- Series coil of 1.2 µH between the two variable capacitors that match a 1200 W, 13.56 MHz, 50 ohm generator to a plasma antenna. The capacitors can take up a small error.
- Terminals: two copper lugs with 6.2 mm holes, 10 mm deep, running left to right, with set screws. From the midpoint between them, the upper hole lies 43 mm up and 22 mm to the rear, the lower one 43 mm down and 22 mm to the front.
- Room: left of the lugs, 89 mm to the earthed side wall; 112 mm front to rear and 177 mm high, centred on that midpoint.
- Current: the input capacitor, at up to 1500 pF (7.8 ohm), sees √(1200 x 50) = 245 V, so about 31 A flow through the coil.
- Fan-cooled air. The lugs are the only support.
- 30 a year.

At 31 A and 102 ohm the coil stands at 3.2 kV, so it needs a thick conductor and air between its turns.

I wind 6 mm copper rod, which fits the lugs and is stiff enough to carry itself. At 13.56 MHz the current stays in a skin of about 0.02 mm, so surface counts: some 1.3 m of rod has 0.066 ohm and loses at least 60 W to the fan's air. Rod of 3 mm would lose twice that.

Eight and a half turns on a mean radius of 22 mm and a length of 86 mm give 22² x 8.5² / (25.4 x (9 x 22 + 10 x 86)) = 1.3 µH, near enough for the capacitors to correct. The turns lie 4 mm apart, with about 380 V between neighbours.

Radius and length match the lugs' holes. The half turn and the left-handed winding send both leads straight to them.

CAD program (FreeCAD, mm):

```python
"""Match coil.

Origin at the coil's centre, 52 mm left of the midpoint between the lugs; x points to the front, y to the right, z up.
"""

import FreeCAD as App
import Part
from FreeCAD import Vector

SPIRAL_D = 6

CAPACITOR_PITCH = 86
CHOKE_R, CHOKE_TURNS, CHOKE_LEAD = 22, 8.5, 57  # the series coil of the pi network, 1.2 microhenry

z = CAPACITOR_PITCH / 2
start = Vector(CHOKE_R, CHOKE_LEAD + 2, -z)
end = Vector(-CHOKE_R, CHOKE_LEAD + 2, z)

helix = Part.makeHelix(CAPACITOR_PITCH / CHOKE_TURNS, CAPACITOR_PITCH, CHOKE_R, 0, True)
helix.translate(Vector(0, 0, -z))
run = Part.Wire([
    Part.makeLine(start, Vector(CHOKE_R, 0, -z)),
    helix.Edges[0],
    Part.makeLine(Vector(-CHOKE_R, 0, z), end),
])

profile = Part.Wire([Part.makeCircle(SPIRAL_D / 2, start, Vector(0, -1, 0))])
coil = run.makePipeShell([profile], True, False)

# both leads end flush at CHOKE_LEAD
trim = Part.makeBox(4 * CHOKE_R, 5, 2 * CAPACITOR_PITCH, Vector(-2 * CHOKE_R, CHOKE_LEAD, -CAPACITOR_PITCH))

result = coil.cut(trim)
Part.show(result)
```
